A lamp shade hangs in front of an upright 11.1 mm tube and must be steadied from behind by a horizontal member that also brings in its wires. Measure forward from the upright's axis. An 8 mm spigot comes through the upright and ends at 9.4 mm. The shade's back wall, with a grommet of 10.5 mm bore, is crossed at about 64 mm. A bracket inside the shade has an 11.3 mm socket from 70 to 86 mm, and a 90° cone-point screw with a 1 mm tip presses up from below at 78 mm. Two leads run through in a 5.2 mm sleeve. At 92 mm the member carries 50 N up or down, or 25 N sideways acting 142 mm below it. It is partly exposed to rain, and 10,000 are needed a year.

I take S235 steel tube, 11.112 mm outside, which fits the socket and stretches the grommet by 0.6 mm. The wall is 2.2 mm. That leaves a 6.7 mm bore for the sleeve and 1.5 mm of metal round the 8.1 mm socket drilled for the spigot.

That socket is the weakest section. The vertical load gives 50 × 86.4 / 97 mm³ = 45 MPa. The gust bends and twists it together to about 39 MPa. Yield is 235 MPa.

The tube is sawn, and one end is coped to the upright for brazing, with the feather tips cut back to 1.5 mm from the upright's axis. The other end stops at 86.5 mm, just past the bracket's socket, with broken edges.

At 78 mm a 3 mm dimple in the underside takes the cone point, against pull and twist. With its drill point it is 1.4 mm deep, which a thin-walled tube would not survive.

Bare S235 would rust in the rain, so the tube is painted once it is brazed to the upright. The dimple, which lies inside the shade, is kept free of paint, because the screw earths the bracket and the shade through it.

The model, in CadQuery:

```python
"""Cross tube. Along x from the upright's axis; its end is coped to the upright."""

import cadquery as cq

GAP = 0.1  # brazing gap, across a spigot
EDGE = 0.3  # broken edges
DRILL_POINT = 0.3  # of the drill's diameter
TUBE_D = 11.112
BEND_R = 46
CROSS_WALL = 2.2
CROSS_END = 5.5  # the cross tube runs on into the shade, and ends so far from its axis
PIN_D = 8
UPPER_PIN = 15
COPE_TIP = 1.5  # the cope's feather ends are cut back so far from the upright's axis
SET_SCREW_X = -14
DIMPLE_D, DIMPLE_DEPTH = 3, 0.5  # its seat in the cross tube, against twist and pull
CROSS_L = 2 * BEND_R - CROSS_END
DIMPLE_AT = (2 * BEND_R + SET_SCREW_X, 0, -TUBE_D / 2)
CROSS_SOCKET = UPPER_PIN - TUBE_D / 2 + 1


def turned(profile):
    """A solid of revolution about z, from (radius, z) corners."""
    return cq.Workplane("XZ").polyline(profile).close().revolve(360, (0, 0, 0), (0, 1, 0))


def drilled(d, depth):
    """What a drill takes out, from z = 0 up, with its point."""
    return turned([(0, 0), (d / 2, 0), (d / 2, depth), (0, depth + DRILL_POINT * d)])


cope = cq.Workplane("XY").circle(TUBE_D / 2 + GAP / 10).extrude(TUBE_D, both=True)

result = (
    cq.Workplane("YZ", origin=(COPE_TIP, 0, 0))
    .circle(TUBE_D / 2)
    .circle(TUBE_D / 2 - CROSS_WALL)
    .extrude(CROSS_L - COPE_TIP)
    .faces(">X")
    .edges()
    .chamfer(EDGE)
    .cut(cope)
    # the spigot's socket
    .cut(drilled(PIN_D + GAP, CROSS_SOCKET).rotate((0, 0, 0), (0, 1, 0), 90))
    .cut(drilled(DIMPLE_D, DIMPLE_DEPTH).translate(DIMPLE_AT))
)
```
